Under the right wing of a target drone a lid closes the battery's tub, and it also carries the switch that turns the controls on and the socket for a tracking aid. The tub's flat rim measures 93 x 97 mm outside and is 3 mm wide, with four M3 threads at 83.5 x 87.5 mm. From the lid's centre, the switch sits at 26, 28 mm: a 6 mm threaded bush, 4.5 mm long, with a 10 mm shoulder inside and a 2 mm nut outside. The socket's body, 5.4 x 12 mm, sits at 35, -12 mm, its long side along the 97 mm side, with a collar of 7.4 x 14 mm that rests outside. Crews pull the switch's pin and the plug by hand, on wet grass. It's a run of 150 a year.

A flat rim asks for a flat lid, so I rout it from phenolic laminate. A laser would char the edges and give off phenol and formaldehyde. The sheet is stiff, doesn't conduct, and needs neither tool nor paint.

The switch limits the thickness. Its bush is 4.5 mm long and the nut takes 2, so the panel may be 2.5 mm at most. At 1.5 mm the nut sits on full thread with 1 mm to spare.

The lid is 96 x 100 mm and overlaps the rim by 1.5 mm all round, with 5 mm corners that don't catch in grass. Four 3.4 mm holes take the M3 screws. The switch's hole is 6.2 mm and the socket's 5.6 x 12.2 mm, each 0.2 mm over its part. The router leaves the corners of the socket's opening round, so they are filed square. The socket's collar covers the edge of its opening, and glue under it keeps water out.

CAD program (build123d, mm):

```python
"""Pack hatch. Carries the controls' switch and the socket for the tracking aid."""

import math
from build123d import *

PLAY = 0.2  # of the switch and the socket in their openings
PACK_HATCH_SIZE = (96, 100)
LID_T = 1.5
LID_R = 5
LID_LAP = 1.5
LID_SCREW_SPAN = 150
FRAME_BOSS = (8.5, 8)
CLEAR_M3 = 3.4
PACK_SWITCH_AT = (26, 28)
PAYLOAD_SOCKET_AT = (35, -12)
PAYLOAD_SOCKET_SIZE = (5.4, 12, 10)
PIN_BUSH_D = 6


def rounded(corners, radius):
    with BuildSketch() as outline:
        with BuildLine():
            FilletPolyline(*corners, radius=radius, close=True)
        make_face()
    return outline.sketch


def shrunk(corners, by):
    """The corners of an anticlockwise outline whose sides have moved in."""
    points, moved = [Vector(*c) for c in corners], []
    for before, here, after in zip(points[-1:] + points, points, points[1:] + points[:1]):
        first, second = (Vector(0, 0, 1).cross(side).normalized() for side in (here - before, after - here))
        corner = here + (first + second) * (by / (1 + first.dot(second)))
        moved.append((corner.X, corner.Y))
    return moved


def oblong(width, length):
    return [(a * width / 2, b * length / 2) for a, b in ((-1, -1), (1, -1), (1, 1), (-1, 1))]


def lid_screws(corners):
    """At each corner, and midway between two that are over LID_SCREW_SPAN apart; on this lid none are."""
    points = shrunk(corners, LID_LAP + FRAME_BOSS[0] / 2 + 0.5)
    return points + [((a[0] + b[0]) / 2, (a[1] + b[1]) / 2) for a, b in zip(points, points[1:] + points[:1]) if math.dist(a, b) > LID_SCREW_SPAN]


def lid_outline(corners):
    with BuildSketch() as outline:
        add(rounded(corners, LID_R))
        with Locations(lid_screws(corners)):
            Circle(CLEAR_M3 / 2, mode=Mode.SUBTRACT)
    return outline.sketch


with BuildPart() as part:
    with BuildSketch():
        add(lid_outline(oblong(*PACK_HATCH_SIZE)))
        with Locations(PACK_SWITCH_AT):
            Circle((PIN_BUSH_D + PLAY) / 2, mode=Mode.SUBTRACT)
        with Locations(PAYLOAD_SOCKET_AT):
            Rectangle(PAYLOAD_SOCKET_SIZE[0] + PLAY, PAYLOAD_SOCKET_SIZE[1] + PLAY, mode=Mode.SUBTRACT)
    extrude(amount=LID_T, dir=(0, 0, 1))

result = part.part
```
